- Covers a camera in the end wall of a throwable robot and holds its window watertight (IP67).
- Datum: the camera's axis at the wall's outer face. The lens glass lies 2.7 mm behind that face and needs a free cone of 95 degrees.
- Window: clear disc, 25.6 mm across, 2 mm thick.
- Seal: one sponge sheet, 52 × 39 × 2 mm with 6 mm corners and a 20 mm eye. It works when squeezed by about a third, and must seal both wall and window.
- The wall has four blind M3 threads at ±21.6 mm across and ±14.3 mm up.
- A light sensor, 5.4 mm across, stands 3 mm out of the wall, 19.5 mm to one side.
- Room: screw bosses begin 28.1 mm to each side; the lid's edge is 22 mm above.
- It meets rubble and knocks. 600 a year.

The piece must press a soft seal by a set amount and take knocks, so it is a stiff plate: 6061-T6, milled, 56 × 43.4 × 6 mm.

A pocket 1.35 mm deep in the back takes the 2 mm sponge. When the rim meets the wall, the sponge is squeezed by 32%, however hard the screws are pulled. A second step, 26 mm across and 2 mm deeper, holds the window. The sponge pushes the window against a lip 2.5 mm wide, so one sheet seals both joints.

The eye is 21 mm, opened by a 1 mm chamfer. Seen from the lens glass this leaves about 105 degrees. Screw heads sink into 2.5 mm counterbores, with 2.15 mm of metal left beneath them. A 5.5 mm hole clears the light sensor. The corners are cut off at 4 mm, the edges are scalloped at 30 degrees, and shallow marks surround the eye.

The part in CadQuery (millimetres):

```python
"""Bezel."""

from math import cos, radians, sin, tan
import cadquery as cq

bezel_size = (56, 43.4)
bezel_t = 6
bezel_corner = 4
bezel_screws = [(x, y) for x in (-21.6, 21.6) for y in (-14.3, 14.3)]
bezel_sink, bezel_sink_d, eye_d, sensor_x, sensor_d = 2.5, 7.2, 21, 19.5, 5.5
bezel_arc_r, bezel_arc_w, bezel_arc_span, bezel_ring_d, bezel_mark = 14.3, 1.6, 36, 9, 1
bevel_angle, bevel_r = 30, 9
bezel_bevels = [((0, s * 22), 22, 0, 3.6) for s in (-1, 1)] + [((s * 28.5, 0), 8, 90, 2.6) for s in (-1, 1)]  # centre, length, angle, depth
gasket_seat = 1.35
bezel_gasket_size, window_d, window_t = (52, 39), 25.6, 2
clearance = {2: 2.2, 2.5: 2.9, 3: 3.4, 4: 4.5}
sides = (-1, 1)


def edge_bevels(body, bevels, top):
    """Scallops along a plate's edges."""
    rise = bevel_r * tan(radians(bevel_angle))
    for centre, length, angle, depth in bevels:
        groove = (
            cq.Workplane("YZ")
            .polyline([(0, 0), (bevel_r, rise), (-bevel_r, rise)])
            .close()
            .extrude(length / 2, both=True)
        )
        ends = [
            cq.Workplane(obj=cq.Solid.makeCone(0, bevel_r, rise, cq.Vector(s * length / 2, 0, 0)))
            for s in sides
        ]
        for tool in [groove, *ends]:
            body = body.cut(tool.rotate((0, 0, 0), (0, 0, 1), angle).translate((*centre, top - depth)))
    return body


def arc_slot(plane, r, width, start, span):
    """A round-ended slot along an arc about the origin."""

    def polar(radius, angle, along=0):
        a = radians(angle)
        return radius * cos(a) - along * sin(a), radius * sin(a) + along * cos(a)

    inner, outer = r - width / 2, r + width / 2
    middle, end = start + span / 2, start + span
    return (
        plane.moveTo(*polar(inner, start))
        .threePointArc(polar(inner, middle), polar(inner, end))
        .threePointArc(polar(r, end, width / 2), polar(outer, end))
        .threePointArc(polar(outer, middle), polar(outer, start))
        .threePointArc(polar(r, start, -width / 2), polar(inner, start))
        .close()
    )


bezel_arcs = [45 + 90 * k - bezel_arc_span / 2 + 7 * (-1) ** (k + 1) for k in range(4)]

top = cq.Workplane("XY", origin=(0, 0, bezel_t))

bezel = cq.Workplane("XY").rect(*bezel_size).extrude(bezel_t).edges("|Z").chamfer(bezel_corner)
bezel = edge_bevels(bezel, bezel_bevels, bezel_t)

for start in bezel_arcs:
    bezel = bezel.cut(arc_slot(top, bezel_arc_r, bezel_arc_w, start, bezel_arc_span).extrude(-bezel_mark))
bezel = bezel.cut(
    top.pushPoints([(s * sensor_x, 0) for s in sides]).circle(bezel_ring_d / 2 - 0.4).extrude(-bezel_mark)
)

bezel = (
    bezel.copyWorkplane(top)
    .cskHole(eye_d, eye_d + 2, 90)
    .copyWorkplane(top)
    .pushPoints([(sensor_x, 0)])
    .hole(sensor_d)
    .copyWorkplane(top)
    .pushPoints(bezel_screws)
    .cboreHole(clearance[3], bezel_sink_d, bezel_sink)
)

# seats of gasket and window
gasket = (
    cq.Workplane("XY")
    .rect(bezel_gasket_size[0] + 0.6, bezel_gasket_size[1] + 0.6)
    .extrude(gasket_seat)
    .edges("|Z")
    .fillet(6.3)
)
window = cq.Workplane("XY").circle((window_d + 0.4) / 2).extrude(gasket_seat + window_t)

result = bezel.cut(gasket).cut(window)
```
